A landing strut of carbon tube, 25 mm outside and 22 mm inside, needs a metal end that can be screwed to its bracket. The bracket offers a flat face square to the strut, with a recess 16 mm across and 3.5 mm deep, and an M6 screw that reaches 8.5 mm past that face; the tube begins 22 mm from the face. In the worst landing the strut carries 280 N from a skid 121 mm to the side of the tube's end and 130 mm to the side of the face. Eight are needed a year, for outdoor use in dry weather.

Carbon tube takes no thread, so the plug is bonded into it and brings its own. Every surface is round, and I turn it from 6061 bar and anodise it.

The stub is 21.9 mm across, which leaves 0.1 mm for adhesive, and 40 mm long. A 17 mm bore lightens it. At its root the moment is 280 × 121 = 34 N m on 657 mm³, so 52 MPa, well under the alloy's yield of about 275 MPa.

The collar is 25 mm across like the tube, and 22 mm long. It gives the joint its widest foot. At the face the moment is 36 N m. The collar's 0.5 mm chamfer leaves a foot of 12 mm radius. Tipping about its edge, the moment pulls the screw with 36 / 0.012 = 3.0 kN, which an M6 holds.

A 3 mm pilot fits the recess and takes the side load. The M6 thread is 14 mm deep from the pilot's end, of which the screw fills 11.5 mm. Solid metal separates it from the stub's bore.

The part in CadQuery (millimetres):

```python
"""Strut plug."""

import cadquery as cq

TAP_DRILL = {3: 2.5, 4: 3.3, 5: 4.2, 6: 5.0, 10: 9.0}
RUN_OUT = 2  # drilled beyond a blind thread
BOND = 0.1  # play of a bonded seat, on the diameter
PLUG_PILOT_D = 16
PLUG_PILOT = 3
PLUG_COLLAR = 22
PLUG_STUB = 40
STRUT_D = 25
STRUT_WALL = 1.5


def tapped(body, face, m, depth):
    """A blind thread, and the drilled hole beyond it."""
    body = body.faces(face).workplane(origin=(0, 0, 0)).hole(m, depth)
    return body.faces(face).workplane(origin=(0, 0, 0)).hole(TAP_DRILL[m], depth + RUN_OUT)


STUB_R = STRUT_D / 2 - STRUT_WALL - BOND / 2
PLUG_TOP = [(PLUG_PILOT_D / 2 - 0.5, PLUG_PILOT), (PLUG_PILOT_D / 2 - 0.02, PLUG_PILOT - 0.5), (PLUG_PILOT_D / 2 - 0.02, 0), (STRUT_D / 2 - 0.5, 0), (STRUT_D / 2, -0.5)]
PLUG_BOTTOM = [(STUB_R - 1, -PLUG_COLLAR - PLUG_STUB), (STUB_R, -PLUG_COLLAR - PLUG_STUB + 1), (STUB_R, -PLUG_COLLAR), (STRUT_D / 2, -PLUG_COLLAR)]
PLUG_HOLLOW, PLUG_THREAD = 17, 14

plug = (
    cq.Workplane("XZ")
    .polyline([(0, PLUG_PILOT), *PLUG_TOP, *PLUG_BOTTOM[::-1], (0, -PLUG_COLLAR - PLUG_STUB)])
    .close()
    .revolve(360, (0, 0, 0), (0, 1, 0))
)
plug = tapped(plug, ">Z", 6, PLUG_THREAD)
result = plug.faces("<Z").workplane(origin=(0, 0, 0)).hole(PLUG_HOLLOW, PLUG_STUB)
```
